The cross-feed handwheel of a tool grinder slides onto its screw up to a shoulder. Something must keep it there and cover the screw's end, in the middle of a wheel that the operator grips all day.

- The wheel's hub is covered by a washer of 74 mm outside and 12.5 mm bore. Its front face is the datum.
- The screw's M12 thread stands 14 mm out of that face.
- A key carries the turning force and separate bearings carry the feed. Only the pull of a hand on the wheel remains.
- The crank handle is 22 mm thick and stands parallel to the screw, on a 64 mm radius. Fingers must pass between it and this part.
- It must go on without a tool.
- 200 a year; oily hands and abrasive dust.

With torque and feed carried elsewhere, this can be a cap nut tightened by hand. It is turned in one piece from C45 bar and blackened.

The M12 bore is blind and 18 mm deep. The screw reaches 14 mm into it, so the nut always seats on the washer and never on the screw's end. Those 14 mm are more than a standard M12 nut's 10.8 mm. The closed end covers the thread.

The 48 mm flange gives the hand something to turn and spreads the pressure on the washer. Its rim is 24 mm from the axis and the handle's near side 64 - 11 = 53 mm, which leaves 29 mm for fingers. From the flange the nut tapers to a blunt nose 25 mm high, with its corners rounded to 1.5 mm, because knuckles brush past it.

On a smooth rim, an oily hand wouldn't get the nut very tight. The key doesn't make up for that: it stops the wheel from turning on the screw, but not a slack nut from working loose, and then a pull brings the wheel off. So the rim has twelve flutes along its full height, for the fingers to push against. They are milled 2 mm deep with an 8 mm cutter whose centre runs 24 + 4 - 2 = 26 mm from the axis, and deburred for the sake of the knuckles. Between them the rim keeps its 48 mm, and the fingers keep their 29 mm.

CAD program (build123d, mm):

```python
"""Cross wheel nut."""

from build123d import *

HERE = Location()
CUT = Mode.SUBTRACT


def spun(corners, mode=Mode.ADD, at=HERE, r=0):
    """A section of (diameter, z) turned about z."""
    with BuildPart() as feature:
        with BuildSketch(Plane.XZ) as section:
            Polygon(*[(d / 2, z) for d, z in corners], align=None)
            if r:
                fillet([v for v in section.vertices() if v.X > 0], r)
        revolve(axis=Axis.Z)
    add(at * feature.part, mode=mode)


def steps(start, *lengths, mode=Mode.ADD, at=HERE, lead=0):
    """A stepped shaft or bore along z from start: (diameter, up to z), ...; lead chamfers both ends."""
    corners = []
    for d, end in lengths:
        corners += [(d, start), (d, end)]
        start = end
    (d0, z0), (d1, z1) = corners[0], corners[-1]
    if lead:
        corners = [(d0 - 2 * lead, z0), (d0, z0 + lead), *corners[1:-1], (d1, z1 - lead), (d1 - 2 * lead, z1)]
    spun([(0, z0), *corners, (0, z1)], mode, at)


def bore(start, *lengths, at=HERE):
    steps(start, *lengths, mode=CUT, at=at)


with BuildPart() as nut:
    spun([(0, 0), (48, 0), (48, 7), (28, 11), (24, 20), (12, 24), (0, 25)], r=1.5)
    bore(0, (12, 18))
    with PolarLocations(26, 12, start_angle=15):
        bore(-1, (8, 9))  # flutes, 2 deep, so that an oily hand can tighten it

result = nut.part
```
